Each caster of a hospital cart swivels in an upright steel tube. Its open top needs a closure that keeps cleaning water and dust from the bearings.

- The tube is 40 mm outside and 32 mm inside at the top, with 0.5 mm chamfers. Heights are from its top face.
- Inside, a screw head of 14 mm diameter turns with the caster and stands 1.4 mm above the face. Under it turns a washer, 21 mm in diameter, from −7 to −3 mm.
- The upper bearing's top is at −7 mm.
- The closure stays on over bumps, and comes off with a flat screwdriver when the screw needs tightening.
- It carries no load. Make 40 a year.

For 40 pieces a mould makes no sense, so the cap is turned from acetal, which cuts cleanly and needs no paint against wet wiping.

A spigot of 31.8 mm diameter enters the 32 mm bore. A groove in it holds an O-ring of 1.5 mm cord in a 1.2 mm gap; the 20% squeeze both seals and holds the cap, so no thread is needed.

The spigot is hollow, 24 mm wide, which leaves 1.5 mm round the turning washer. It ends at −6.5 mm, short of the bearing. The hollow runs up to +2 mm, 0.6 mm over the screw head.

The crown matches the tube's 40 mm and has a rounded edge for wiping. Its rim stands 1.5 mm clear of the tube over the outer 2.5 mm, so a screwdriver can lift it anywhere round the edge.

The model, in CadQuery:

```python
"""Head cap."""

import cadquery as cq

BREAK = 0.5  # chamfer on turned ends
O_DEPTH = 1.2
O_WIDTH = 2
PRY_W, PRY_H = 2.5, 1.5  # gap for a screwdriver under a cap's rim
HEAD_D = 40
HEAD_BORE = 32


def cap(bore, floor, rim, high, rounding):
    """A hollow spigot with the groove for its O-ring, under a rounded crown whose rim stands clear for a screwdriver."""
    r, root, tip, recess = bore / 2 - 0.1, bore / 2 - O_DEPTH, -3 * O_WIDTH - BREAK, bore / 2 - 4
    corners = [
        (0, floor), (recess, floor), (recess, tip), (r - BREAK, tip), (r, tip + BREAK),
        (r, -2 * O_WIDTH), (root, -2 * O_WIDTH), (root, -O_WIDTH), (r, -O_WIDTH), (r, 0),
        (rim - PRY_W, 0), (rim - PRY_W, PRY_H), (rim, PRY_H), (rim, high), (0, high),
    ]
    return (
        cq.Workplane("XZ")
        .polyline(corners)
        .close()
        .revolve(360, (0, 0, 0), (0, 1, 0))
        .faces(">Z")
        .edges()
        .fillet(rounding)
    )


result = cap(HEAD_BORE, 2, HEAD_D / 2, 4.5, 2.5)
```
